- Body of a geared joint drive in a worn lifting frame; 800 a year.
- Datum: drive axis and output face, z into the motor.
- Mounting plate: 70 mm pilot bore, face at z 6, M4 screws at radius 41, at 0, 64, 120, 180, 240 and 296°; their tips reach z 13.
- Output bearing: 66 mm outside, z 5 to 13. Lip seal: 58 mm outside, 4 wide, from z 0.3.
- Ring gear: 88 mm flange, 2.5 thick, seated at z 14; six M3 at radius 37.5, from 10°.
- Rotor: 87.5 mm across, z 19.5 to 32.2.
- Rear cover: 89 mm spigot, seated at z 35.7; M2.5 at radius 46.6, at 0, 60, 120, 183, 240 and 300°.
- Outer covers bear at radius 49, with M3 at 120, 180 and 240°, z 22.
- Motor wires leave at 35°, under the rotor, through a rubber sealing sleeve, 7.4 mm outside, in a 7 mm hole.
- Load: 70 N m of torque and 55 N m of tilt. Splashes and dust.
- Screws go in with thread lock, which also seals the through threads; those of the outer covers have a nylon patch instead.

Bearing, ring gear and rear cover must share one axis, so I turn the housing from a 6061 slug with all its bores in one chucking.

The bearing sits against a shoulder at z 5. The ring gear has an 88 mm register, and behind it the bore opens to 89, which leaves the rotor 0.75 mm all round. The wall there is only 2 mm. Screws need more, so the mill leaves six ribs out to 98 mm, and the radial M3 threads get 4.5 mm of metal.

The floor is 8 mm thick, and the M4 screws engage 7 of it. 70 N m at radius 41 is 285 N a screw, which clamping friction holds easily. Between the screws, pockets 6 mm deep take out weight. There are five, not six: the sixth place stays solid, because the wires' hole cuts into the floor there.

CAD program (FreeCAD, mm):

```python
"""Drive housing."""

import math

import FreeCAD as App
import Part
from FreeCAD import Vector

PITCH = {2: 0.4, 2.5: 0.45, 3: 0.5, 4: 0.7, 5: 0.8, 6: 1}
TIGHT = 0.02
LEAD = 0.3
NOSE_D, NOSE_PLAY, NOSE_Z, MOUNT_Z, FLOOR_Z, RIM_Z = 70, 0.12, 0.3, 6, 14, 35.7
HOUSING_BORE, HOUSING_D, RIB_D, RIB_W = 89, 93, 98, 7
MOUNT_R, RING_SCREW_R, RING_SCREW_ANGLE, REAR_SCREW_R = 41, 37.5, 10, 46.6
MOUNT_ANGLES, REAR_SCREW_ANGLES = (0, 64, 120, 180, 240, 296), (0, 60, 120, 183, 240, 300)  # uneven, so that drive and rear cover go on one way only
FLOOR_POCKET, FLOOR_POCKET_R, FLOOR_POCKET_ANGLES = (24, 8.6, 6), 40.3, range(93, 360, 60)
COVER_SCREW_Z, COVER_SCREW_ANGLES = 22, (120, 180, 240)
LEAD_HOLE_D, LEAD_HOLE_L, LEAD_HOLE_Z, LEAD_HOLE_ANGLE = 7, 8, 15.6, 35  # the motor's wires pass under the rotor, in a groove of the floor and a scallop of the ring gear
BEARING_D = 66
BEARING_Z = 5
HOUSING_SEAT_D = BEARING_D - TIGHT
ABUTMENT_D = 61
SEAL_D = 58
SEAL_W = 4
RING_FLANGE_D = 88
RING_FLANGE_T = 2.5

ORIGIN, UP = Vector(0, 0, 0), Vector(0, 0, 1)


def cos(angle):
    return math.cos(math.radians(angle))


def sin(angle):
    return math.sin(math.radians(angle))


def polar(radius, angle, z=0):
    return Vector(radius * cos(angle), radius * sin(angle), z)


def line(a, b):
    return Part.LineSegment(a, b).toShape()


def arc(a, b, c):
    return Part.Arc(a, b, c).toShape()


def section(*corners):
    """Half section of a turned piece: (diameter, z), or (diameter, z, chamfer)."""
    plain, points = [Vector(c[0] / 2, 0, c[1]) for c in corners], []
    for before, at, after, corner in zip([plain[-1], *plain], plain, [*plain[1:], plain[0]], corners):
        points += [at + (p - at).normalize() * corner[2] for p in (before, after)] if len(corner) > 2 else [at]
    return Part.Face(Part.makePolygon([*points, points[0]]))


def turned(face):
    """A half section turned about the z axis."""
    solid = face.revolve(ORIGIN, UP, 360)
    if solid.Volume < 0:
        solid.reverse()
    return solid


def blind_thread(d, depth):
    """A tapped hole down from z = 0; the drill goes three pitches further."""
    core, drilled = d - PITCH[d], depth + 3 * PITCH[d]
    return turned(section((0, 0), (d, 0), (d, -depth), (core, -depth), (core, -drilled), (0, -drilled - 0.3 * core)))


def blind_hole(d, depth):
    """A drilled hole down from z = 0, with the drill's point; it starts 1 mm above the surface."""
    return turned(section((0, 1), (d, 1), (d, -depth), (0, -depth - 0.3 * d)))


def ribbed_outline():
    """Round, with six ribs for the screws."""
    radius, tip_r, root_r = HOUSING_D / 2, 2, 6
    flank = (RIB_D + RIB_W) / 2 * sin(45)  # distance of the 45 degree flanks from the axis

    # centres of the roundings at the rib's tip and root
    tip_x = RIB_D / 2 - tip_r
    tip = Vector(tip_x, (flank - tip_r) / sin(45) - tip_x, 0)
    root_angle = 45 - math.degrees(math.acos((flank + root_r) / (radius + root_r)))
    root = polar(radius + root_r, root_angle)

    left = [
        tip + polar(tip_r, 0),
        tip + polar(tip_r, 22.5),
        tip + polar(tip_r, 45),
        root - polar(root_r, 45),
        root - polar(root_r, (45 + root_angle) / 2),
        polar(radius, root_angle),
    ]
    right = [Vector(p.x, -p.y, 0) for p in left]
    rib = [
        arc(right[5], right[4], right[3]),
        line(right[3], right[2]),
        arc(right[2], right[1], right[0]),
        line(right[0], left[0]),
        arc(left[0], left[1], left[2]),
        line(left[2], left[3]),
        arc(left[3], left[4], left[5]),
        arc(left[5], polar(radius, 30), polar(radius, 60 - root_angle)),
    ]
    return Part.Face(Part.Wire([edge.rotated(ORIGIN, UP, angle) for angle in range(0, 360, 60) for edge in rib]))


def slot(length, width, x, z):
    """A slot along y, with its centre at x."""
    r, y = width / 2, (length - width) / 2
    a, b, c, d = Vector(x + r, -y, z), Vector(x + r, y, z), Vector(x - r, y, z), Vector(x - r, -y, z)
    return Part.Face(Part.Wire([
        line(a, b),
        arc(b, Vector(x, y + r, z), c),
        line(c, d),
        arc(d, Vector(x, -y - r, z), a),
    ]))


register_z, (pocket_l, pocket_w, pocket_depth) = FLOOR_Z + RING_FLANGE_T, FLOOR_POCKET
housing = turned(section(
    (SEAL_D, NOSE_Z, 0.5), (NOSE_D - NOSE_PLAY, NOSE_Z, 0.5), (NOSE_D - NOSE_PLAY, MOUNT_Z), (RIB_D + 2, MOUNT_Z), (RIB_D + 2, RIM_Z), (HOUSING_BORE, RIM_Z, 0.5),
    (HOUSING_BORE, register_z + 0.5), (RING_FLANGE_D, register_z), (RING_FLANGE_D, FLOOR_Z), (HOUSING_SEAT_D, FLOOR_Z, LEAD), (HOUSING_SEAT_D, BEARING_Z), (ABUTMENT_D, BEARING_Z),
    (ABUTMENT_D, NOSE_Z + SEAL_W), (SEAL_D, NOSE_Z + SEAL_W)))
housing = housing.common(ribbed_outline().extrude(Vector(0, 0, RIM_Z)))

cuts = []
for angle in MOUNT_ANGLES:
    cuts.append(Part.makeCylinder(4 / 2, FLOOR_Z, polar(MOUNT_R, angle)))  # M4, to the mounting plate
for k in range(6):
    cuts.append(Part.makeCylinder(3 / 2, FLOOR_Z, polar(RING_SCREW_R, RING_SCREW_ANGLE + 60 * k)))  # M3, for the ring gear

# pockets in the floor
pocket = slot(pocket_l, pocket_w, FLOOR_POCKET_R, MOUNT_Z).extrude(Vector(0, 0, pocket_depth))
cuts += [pocket.rotated(ORIGIN, UP, angle) for angle in FLOOR_POCKET_ANGLES]

thread = blind_thread(2.5, 5.5)
cuts += [thread.translated(polar(REAR_SCREW_R, angle, RIM_Z)) for angle in REAR_SCREW_ANGLES]

for angle in COVER_SCREW_ANGLES:
    cuts.append(Part.makeCylinder(3 / 2, 6, polar(RIB_D / 2, angle, COVER_SCREW_Z), polar(-1, angle)))  # M3, for the cover; a plug closes the one that it leaves free

lead_place = App.Placement(polar(HOUSING_D / 2, LEAD_HOLE_ANGLE, LEAD_HOLE_Z), App.Rotation(UP, polar(1, LEAD_HOLE_ANGLE)))
cuts.append(blind_hole(LEAD_HOLE_D, LEAD_HOLE_L).transformed(lead_place.toMatrix()))

result = housing.cut(cuts).removeSplitter()
Part.show(result)
```
